Cables enter a robot's upper arm on its shoulder axis, through a long opening that needs a lid. The lid turns with the arm. Datum: the shoulder axis, with x across and z along the arm.

- The opening is 68 mm wide at its ends and runs from z = −34 to 209.
- Screw wells, 76 mm across, at (±86.6, 50) must stay open.
- The arm's seat is a raised land, cast to follow the lid's outline and milled flat; the cutter can reach x ±92, z −58 to 278. A gasket, 0.8 mm thick when squeezed, lies on it.
- The arm has eight M6 threads for the lid's screws, at (±65, 225), (±46, 135), (±37, 62) and (±40, −30).
- A fixed cable bush, 61.7 mm across, passes through the lid on the axis. A rubber V-ring round the bush, about 7 mm wide as fitted, rubs on the lid out to a diameter of 74 mm.
- A fixed plate stands 12.5 mm above the seat; nothing on the lid may touch it.
- Dust and splashes: IP54. Make 1,000 a year.

The gap to the fixed plate decides the thickness. With 4.76 mm of sheet on a 0.8 mm gasket, 6.9 mm is left for the V-ring, and a 6 mm high M6 screw head still clears the plate by 0.9 mm. A 6 mm sheet would bring the heads into contact.

I laser cut it from mild steel S235 as a flat piece. The hole on the axis is 66 mm, which leaves 2 mm round the fixed bush. The metal round it reaches a radius of 45 mm, so the V-ring's lip runs on an unbroken face. The outline has a hollow of 42 mm radius beside each screw well, 4 mm clear of its edge, and widens again to 160 mm at the far end. Eight 7 mm holes, in four pairs down the sides, press the gasket all along the opening.

The model, in OpenSCAD:

```openscad
// Arm low cover.
//
// The shoulder axis is at the origin. The lid lies flat: X is the brief's x, Y is the brief's z, along the arm, and Z runs through the sheet.

$fn = 144;

eps = 0.01;

CENTRE = [[0, 0]];
CLUSTERS = [for (angle = [30, 150, 270]) polar(200 / 2, angle)];  // the three groups of screws in the shoulder's hub
BUSH_D = 62;
LOW_COVER_T = 4.76;
LOW_COVER = [
    [0, 0, 45],
    [40, -30, 10],
    [CLUSTERS[0].x, CLUSTERS[0].y, -42],
    [66, 226, 14],
    [-66, 226, 14],
    [CLUSTERS[1].x, CLUSTERS[1].y, -42],
    [-40, -30, 10]
];
LOW_COVER_SCREWS = [for (p = [[65, 225], [46, 135], [37, 62], [40, -30]], side = [1, -1]) [side * p.x, p.y]];  // four pairs
LOW_COVER_CUT = [[LOW_COVER_SCREWS, 7], [CENTRE, BUSH_D + 4]];

function polar(r, angle, centre = [0, 0]) =
    [centre.x + r * cos(angle), centre.y + r * sin(angle)];

function full_turn(angle) = angle - 360 * floor(angle / 360);

// Direction of the normal to the line that touches circles p and q
function normal(p, q) =
    atan2(q.y - p.y, q.x - p.x) - acos((p.z - q.z) / norm([q.x - p.x, q.y - p.y]));

// Points of a line that runs anticlockwise round circles; a negative radius is a hollow.
function arcs(circles) =
    let (n = len(circles))
    [
        for (i = [0 : n - 1])
            let (
                c = circles[i],
                came = normal(circles[(i + n - 1) % n], c),
                goes = normal(c, circles[(i + 1) % n]),
                turn = full_turn(goes - came) - (c.z < 0 ? 360 : 0),
                steps = max(2, ceil(abs(turn) / 360 * $fn))
            )
            for (k = [0 : steps])
                polar(c.z, came + turn * k / steps, [c.x, c.y])
    ];

module prism(circles, height) {
    linear_extrude(height)
        polygon(arcs(circles));
}

module drill(spots, d, depth) {
    for (spot = spots)
        translate([spot.x, spot.y, -eps])
            cylinder(d = d, h = depth + 2 * eps);
}

difference() {
    prism(LOW_COVER, LOW_COVER_T);
    for (cut = LOW_COVER_CUT)
        drill(cut[0], cut[1], LOW_COVER_T);
}
```
